- What it does: the tread of a small cart's drive wheel. The two wheels steer by turning at different speeds, and must grip a smooth factory floor.
- Hub: an aluminium rim 113 mm in diameter and 28 mm wide, with two grooves round it, 3 mm wide and 1.2 mm deep, 14 mm apart and centred.
- Axle height: 62.5 mm above the floor.
- Load: 110 N on each wheel; torque up to 5 N m, both ways.
- The wheel's bearing lies in the rim's middle plane, and the load should act there.
- Room: the wheel turns in a slot 34 mm wide.
- Dust and some oil. 800 a year.

A separate ring could creep round the hub under a torque that keeps reversing, so the tread is moulded straight onto the primed rim. TPU grips, resists wear and oil, and can be injected. It fills the two grooves, which keep it from shifting sideways should the bond let go.

The axle's height fixes the diameter at 125 mm, which gives 6 mm of tread at the middle. From there the surface falls in an arc, 0.8 mm lower at the edges. The crown puts the contact at the middle, in the bearing's plane, and narrows the patch that scrubs when the cart steers.

The same crown suits the mould. Its halves part at the highest line, and the surface falls away from there on both sides, so each half draws off freely. The outer corners are rounded to 2.5 mm. The tread is as wide as the rim, 28 mm, and has 3 mm free on each side of its slot.

CAD program (build123d, mm):

```python
"""Tyre. Polyurethane tread, crowned so that the cart steers easily.

The z axis is the axle. It runs outward from the face of the motor's gearbox, so the rim's middle plane lies at z = 7.5.
"""

from build123d import *

WHEEL_D = 125
WHEEL_W = 28
TREAD = 6
SHAFT_SHOULDER = 3.5
BEARING_W = 8
WHEEL_MID = SHAFT_SHOULDER + BEARING_W / 2  # the tread runs in the bearing's plane, so its load passes the gearbox by
WHEEL_IN, WHEEL_OUT = WHEEL_MID - WHEEL_W / 2, WHEEL_MID + WHEEL_W / 2
HUB_D = WHEEL_D - 2 * TREAD
HUB_GROOVE_W, HUB_GROOVE_DEEP, HUB_GROOVE_PITCH = 3, 1.2, 14  # two grooves key the tread to the rim


def tread_keys():
    """The section of the two grooves in the rim, which the tread fills."""
    with BuildSketch() as keys:
        with Locations((HUB_D / 2 - HUB_GROOVE_DEEP / 2, WHEEL_MID)), GridLocations(0, HUB_GROOVE_PITCH, 1, 2):
            Rectangle(HUB_GROOVE_DEEP, HUB_GROOVE_W)
    return keys.sketch


edge = WHEEL_D / 2 - 0.8
with BuildPart() as tyre:
    with BuildSketch(Plane.XZ) as profile:
        with BuildLine():
            Polyline((edge, WHEEL_OUT), (HUB_D / 2, WHEEL_OUT), (HUB_D / 2, WHEEL_IN), (edge, WHEEL_IN))
            ThreePointArc((edge, WHEEL_IN), (WHEEL_D / 2, WHEEL_MID), (edge, WHEEL_OUT))
        make_face()
        fillet(profile.vertices().group_by(Axis.X)[-1], 2.5)
        add(tread_keys())
    revolve(axis=Axis.Z)

result = tyre.part
```
